This part bolts a 750 W servo motor to its machine and holds the stator, front bearing and shaft seal. Measured back from the mounting face, a 20 x 34 x 5 seal starts at -0.5, a 6004 bearing (42 x 12) at 6.5 with a DIN 472 circlip behind it, and a steel stator of 75.07 diameter, 48 bore and 35 length at 22.5; its winding, 70.6 across and 48.4 inside, reaches forward to 13.4. The rotor's front plate, 41 across, turns at 21 to 22.5. A rear shield with a 75 mm spigot, 2.8 long, meets the part at 61, with four M4 screws at (35, 21.5) and its quarter turns. The machine takes an 80 mm square, a pilot of 70 h7 by 3 and four M6 cap screws on a 90 circle, put in from behind. The bearing brings 535 N radially and 167.5 N axially, the stator 7.2 N m. About 86 W must leave through the part in air of 40 °C, with the motor on a plate of 250 x 250 x 6, as it is rated. We need 20,000 a year.

Flange and body are one A380 die casting, which conducts heat well and saves a joint; at 20,000 a year the die pays. Pilot, seal bore, bearing seat and stator seat are turned.

The M6 heads need a way in from behind, so the body's four corners are cut back along its length, about 0.6 mm clear of a 10 mm head. Seats for the heads are sunk 2 mm into the flange, which leaves 6 of its 8 mm under them. The cut corners leave 1.4 mm of wall over the stator's rear end. When cold, the shrink fit stresses the wall by 0.07 / 75 x 71,000 = 66 MPa on average, and by more where it is thin.

Between pilot and seal boss, eight pockets thin the front to a 3 mm web over the winding's room, and eight ribs of 4.5 mm tie the boss to the pilot. The outside has 0.6° of draft and the cores about 0.7° or more, all along the shaft, so the die needs no slide.

The model, in CadQuery:

```python
"""Housing 80."""

import math
import cadquery as cq

DRAFT = 0.6  # degrees, on the outsides of castings and covers
CORE_DRAFT = 1.5  # degrees, on what the metal shrinks onto
DISH_DRAFT, POCKET_DRAFT, POCKET_CORNER, POCKET_BLEND = 2, 4, 1.5, 0.7  # in the flange's ribbed hollow
STOCK = 0.5  # on cast faces that are machined
LEAD_IN = 0.4  # chamfer at bores, spigots and shaft steps
SEAT_TIGHT = 0.02
PITCH = {2: 0.4, 2.5: 0.45, 3: 0.5, 4: 0.7, 6: 1.0}  # ISO coarse threads
DIVIDED_LEAD_IN = 0.5  # chamfer at the seat of a divided core


class F80:
    """The 80 frame: 2.4 N m at 3,000 rpm, 220 V, 4.5 A; 12 slots, 10 poles."""

    side, corner, flange, flange_edge = 80, 5, 8, 0.7
    bolt_circle, bolt_hole, bolt_chamfer = 90, 6.6, 0.3  # 80 frame servo flange: 4 x 6.6 on 90, pilot 70 h7 x 3
    pilot_d, pilot_high = 70, 3
    dish_d, boss_d, boss_z = 62, 44, -2
    ribs, rib_w, rib_z, pocket_z = 8, 4.5, -1.5, 4.5
    recess, recess_r, edge_r = 26, 6.5, 1.8  # the four corners, cut back for the mounting screws
    head_seat = 2
    seam = 61  # housing to rear shield
    screw_at = (35, 21.5)  # one of four body screws; the cover's screws mirror them
    screw, screw_thread = 4, 9

    seal, seal_z, lip_d = (20, 34, 5), -0.5, 31  # bore, outside, width
    front_bearing, front_z = (20, 42, 12), 6.5  # 6004
    bore_clip = (44.5, 1.75, 1.85, 5.9, 4.1, 2.5, 7.1)  # DIN 472 42: groove, thickness, slot, lug, back, hole, gap
    hub_d, hub_end, floor_z, room_d = 47.4, 21.8, 7.5, 73.2  # inside the housing

    stator_d, stack_z = 75, 22.5
    divided = True  # the core parts at each slot, so that its teeth are wound in layers on a spindle
    insulator_d = 70.6


def slope(degrees):
    return math.tan(math.radians(degrees))


def polar(radius, degrees):
    return radius * math.cos(math.radians(degrees)), radius * math.sin(math.radians(degrees))


def pinwheel(x, y):
    """A point and its three quarter turns."""
    return [(x, y), (-y, x), (-x, -y), (y, -x)]


def bolt_holes(f):
    return [polar(f.bolt_circle / 2, 45 + 90 * i) for i in range(4)]


def clip_z(f):
    """The rear face of the front bearing."""
    return f.front_z + f.front_bearing[2]


BODY_SCREWS_80 = pinwheel(*F80.screw_at)


def pilot_contour(f):
    """The mounting face and the pilot, from the dish outward."""
    r, z = f.pilot_d / 2, -f.pilot_high
    return [(f.dish_d / 2 - 1, z), (r - LEAD_IN, z), (r, z + LEAD_IN), (r, 0), (f.side * 0.71, 0)]


def seal_contour(f):
    """The seal's bore and the lip behind it, from the front."""
    r, floor = f.seal[1] / 2, f.seal_z + f.seal[2]
    return [(r + LEAD_IN, f.boss_z), (r, f.boss_z + 2 * LEAD_IN), (r, floor), (f.lip_d / 2, floor), (f.lip_d / 2, f.front_z)]


def front_seat_contour(f):
    """The front bearing's seat, from the rear."""
    r = (f.front_bearing[1] - SEAT_TIGHT) / 2
    return [(r + LEAD_IN, f.hub_end), (r, f.hub_end - LEAD_IN), (r, f.front_z), (f.lip_d / 2 - 1, f.front_z)]


def stator_contour(f, mouth):
    """The stator's seat and its shoulder, from the rear."""
    r, lead_in = f.stator_d / 2, DIVIDED_LEAD_IN if f.divided else LEAD_IN
    return [(r + lead_in, mouth), (r, mouth - lead_in), (r, f.stack_z), (f.insulator_d / 2, f.stack_z)]


def turned(points):
    """The solid that a closed list of (radius, z) sweeps."""
    return cq.Workplane("XZ").polyline(points).close().revolve(360, (0, 0, 0), (0, 1, 0))


def bored(contour):
    """All that lies inside a contour."""
    return turned([(0, contour[0][1]), *contour, (0, contour[-1][1])])


def faced(contour, beyond):
    """All that lies between a contour and the plane z = beyond."""
    return turned([(contour[0][0], beyond), *contour, (contour[-1][0], beyond)])


def ring(inside_d, outside_d, z, long):
    return turned([(inside_d / 2, z), (outside_d / 2, z), (outside_d / 2, z + long), (inside_d / 2, z + long)])


def drill_depth(d, thread):
    return thread + 3 * PITCH[d]


def tapped(d, thread):
    """A blind tapped hole whose mouth is at the origin; it runs along -z."""
    core, depth = (d - PITCH[d]) / 2, drill_depth(d, thread)
    return bored([(d / 2, 0), (d / 2, -thread), (core, -thread), (core, -depth)])


def level(z):
    return cq.Workplane("XY", origin=(0, 0, z))


def outline_80(side):
    """The section of the 80 frame, where it is that wide."""
    f, inset = F80, (F80.side - side) / 2
    recess = f.recess - inset
    near = recess + 1
    return (
        cq.Sketch()
        .rect(side, 2 * recess)
        .rect(2 * recess, side)
        .clean()
        .vertices(cq.selectors.BoxSelector((-near, -near, -1), (near, near, 1)))
        .fillet(f.recess_r + inset)
        .reset()
        .vertices(">X or <X or >Y or <Y")
        .fillet(f.edge_r - inset)
        .reset()
    )


def front_relief(f):
    """The pilot and the seal's boss as cast."""
    top, pilot, dish = -f.pilot_high - STOCK, f.pilot_d / 2 + 0.3, f.dish_d / 2 - 1
    return bored([(dish, f.boss_z), (dish, top), (pilot, top), (pilot + 0.2, 0), (pilot + 0.2, f.pocket_z)])


def ribbed_dish(f):
    """The hollow between the pilot and the seal's boss, with pockets between its ribs; one rib stands upright."""
    top, outer, inner = -f.pilot_high - STOCK, f.dish_d / 2, f.boss_d / 2
    lean = (f.rib_z - top) * slope(DISH_DRAFT)
    sketch = cq.Sketch().circle(outer - lean).circle(inner + lean, mode="s")
    for i in range(f.ribs // 2):
        sketch = sketch.rect(2 * f.dish_d, f.rib_w, angle=i * 360 / f.ribs, mode="s")
    sketch = sketch.vertices().fillet(POCKET_CORNER).reset()
    pockets = (
        level(f.rib_z)
        .placeSketch(sketch)
        .extrude(f.pocket_z - f.rib_z, taper=POCKET_DRAFT)
        .edges(">Z")
        .fillet(POCKET_BLEND)
    )
    return turned([(inner, top), (outer, top), (outer - lean, f.rib_z), (inner + lean, f.rib_z)]).union(pockets)


def front_bore_core(f):
    """What the two dies leave open for the seal and the front bearing."""
    seal, lip, seat, step = f.seal[1] / 2 - 0.3, f.lip_d / 2 - 0.4, f.front_bearing[1] / 2 - 0.3, f.seal_z + f.seal[2] - STOCK
    top, end = f.boss_z, f.hub_end
    return bored([(seal, top), (seal - (step - top) * slope(2.5), step), (lip, step), (lip + 0.1, f.front_z + STOCK),
                  (seat - (end - f.front_z) * slope(CORE_DRAFT), f.front_z + STOCK), (seat, end)])


def machine_front(body, f):
    """The cuts at the front: mounting face, pilot, seal bore, bearing seat, circlip groove and mounting holes."""
    body = (
        body.cut(faced(pilot_contour(f), -f.pilot_high - 1))
        .cut(bored(seal_contour(f)))
        .cut(bored(front_seat_contour(f)))
        .cut(ring(f.lip_d, f.bore_clip[0], clip_z(f), f.bore_clip[2]))
    )
    r, c = f.bolt_hole / 2, f.bolt_chamfer
    hole = bored([(r + c, 0), (r, c), (r, f.flange)])
    for x, y in bolt_holes(f):
        body = body.cut(hole.translate((x, y, 0)))
    return body


def head_seats():
    """Sunk into the back of the 80 flange, for the mounting screws' heads."""
    f, rim = F80, 1.5
    start, end = f.recess - f.flange * slope(DRAFT), f.side / 2 - rim
    middle = (start + end) / 2
    seat = (
        cq.Sketch()
        .push([(middle, middle)])
        .rect(end - start, end - start)
        .reset()
        .vertices("<X and <Y")
        .fillet(f.recess_r + 0.1)
        .reset()
        .vertices(">X and >Y")
        .fillet(f.corner - rim)
        .reset()
        .vertices("(<X and >Y) or (>X and <Y)")
        .fillet(1)
        .reset()
    )
    sunk = level(f.flange).placeSketch(seat).extrude(-f.head_seat, taper=3)
    return [sunk.rotate((0, 0, 0), (0, 0, 1), 90 * i) for i in range(4)]


def cast_housing_80():
    f, end = F80, F80.seam + STOCK
    square = cq.Sketch().rect(f.side, f.side).vertices().fillet(f.corner).reset()
    edge = level(f.flange_edge)
    casting = (
        edge.placeSketch(square).extrude(f.flange - f.flange_edge, taper=DRAFT)
        .union(edge.placeSketch(square).extrude(-f.flange_edge - STOCK, taper=45))
        .union(edge.placeSketch(outline_80(f.side)).extrude(end - f.flange_edge, taper=DRAFT))
    )
    for seat in head_seats():
        casting = casting.cut(seat)
    casting = casting.union(front_relief(f)).cut(ribbed_dish(f))
    # the room for the stator, round the bearing's hub; a trough at its floor thins the roots of the lobes
    seat, room, hub = f.stator_d / 2 - 0.2, f.room_d / 2, f.hub_d / 2
    casting = casting.cut(
        turned([(0, end), (seat, end), (room, 4), (room - 0.6, 3.4), (room - 2, 3.4), (room - 2.6, 4), (room - 3, f.floor_z),
                (hub + 1.4, f.floor_z), (hub + 0.4, f.floor_z + 1), (hub, f.hub_end), (0, f.hub_end)])
    )
    casting = casting.cut(front_bore_core(f))
    hole = bored([(f.bolt_hole / 2 - 0.3, -STOCK), (f.bolt_hole / 2 - 0.75, f.flange)])
    for x, y in bolt_holes(f):
        casting = casting.cut(hole.translate((x, y, 0)))
    return casting


f = F80
housing = machine_front(cast_housing_80(), f)
housing = housing.cut(level(f.seam).rect(2 * f.side, 2 * f.side).extrude(2 * STOCK))
housing = housing.cut(bored(stator_contour(f, f.seam)))
for x, y in BODY_SCREWS_80:
    housing = housing.cut(tapped(f.screw, f.screw_thread).translate((x, y, f.seam)))

result = housing
```
